A gearmotor that gives 0.7 N m, and 0.84 at a stall, moves a carriage in a robotic hand's forearm by 46 mm each way through this piece. It sits on a 6 mm shaft with a flat 2.5 mm from the axis, 13 mm long, and may occupy the space from 3 to 15 mm off the gearbox's face, beyond which a second one turns; the cord is a single length of 0.7 mm braid whose ends wind opposite ways, one paying out as the other pulls, both leaving about 9 to 13 mm from that face. The working pull is 142 N, the cord must not slip, and ten pieces a year are required.

Torque sets the core. On 9 mm, the cord runs at a radius of 4.85 mm and 142 N asks 0.69 N m, just within the motor's rating. A 12 mm core would ask 0.90. A much smaller one would leave no wall round the 6 mm shaft; here it is 1.5 mm.

The stroke takes 46 / 30.5 = 1.5 turns. With half a turn to spare at each end, neither end winds more than two turns, so each has a track 2 mm wide. A rib of 0.8 mm keeps the two ends apart.

To stop slip, the cord is anchored at its middle. The knot lies in a 3.5 mm well in the hub's face, and a 2 mm hole leads one end into the near track and the other on through the rib.

The hub is 5.2 mm long and 18 mm across, with an M3 set screw on the shaft's flat. The whole is 11 mm long. Aluminium turns easily, and gives the screw a sound thread.

The model, in CadQuery:

```python
"""Spool. The cord's two ends wind opposite ways, so each has a track of its own.
z runs out along the shaft from the hub's end face, which sits 3.5 mm off the gearbox's face."""

from math import radians, tan
import cadquery as cq

EDGE = 0.2
SHAFT_D = 6
SPOOL_D = 18
SPOOL_CORE = 9
SPOOL_L = 11
SPOOL_HUB = 5.2
SPOOL_TRACK = 2
SPOOL_RIB = 0.8
SPOOL_TRACKS = (SPOOL_HUB, SPOOL_HUB + SPOOL_TRACK + SPOOL_RIB)
SPOOL_SCREW, KNOT_R, KNOT_HOLE, KNOT_WELL = SPOOL_HUB / 2, 5.6, 2, (3.5, 3.5)

spool = (
    cq.Workplane("XY")
    .circle(SPOOL_D / 2)
    .circle(SHAFT_D / 2)
    .extrude(SPOOL_L)
    .faces("|Z")
    .edges()
    .chamfer(EDGE)
)
for z in SPOOL_TRACKS:
    track = cq.Workplane("XY", origin=(0, 0, z)).circle(SPOOL_D).circle(SPOOL_CORE / 2).extrude(SPOOL_TRACK)
    spool = spool.cut(track)

screw = cq.Workplane("XZ", origin=(0, 0, SPOOL_SCREW)).circle(3 / 2).extrude(-SPOOL_D)
spool = spool.cut(screw)

# the knot in the cord's middle lies sunk in the well; the pulling end goes on through the rib
hole = cq.Workplane("XY", origin=(0, -KNOT_R, 0)).circle(KNOT_HOLE / 2).extrude(SPOOL_TRACKS[1])
well_r, well_depth = KNOT_WELL[0] / 2, KNOT_WELL[1]
well = (
    cq.Workplane("XZ", origin=(0, -KNOT_R, 0))
    .polyline([(0, 0), (well_r, 0), (well_r, well_depth), (0, well_depth + well_r / tan(radians(59)))])
    .close()
    .revolve(360, (0, 0, 0), (0, 1, 0))
)
spool = spool.cut(hole).cut(well)

result = spool
```
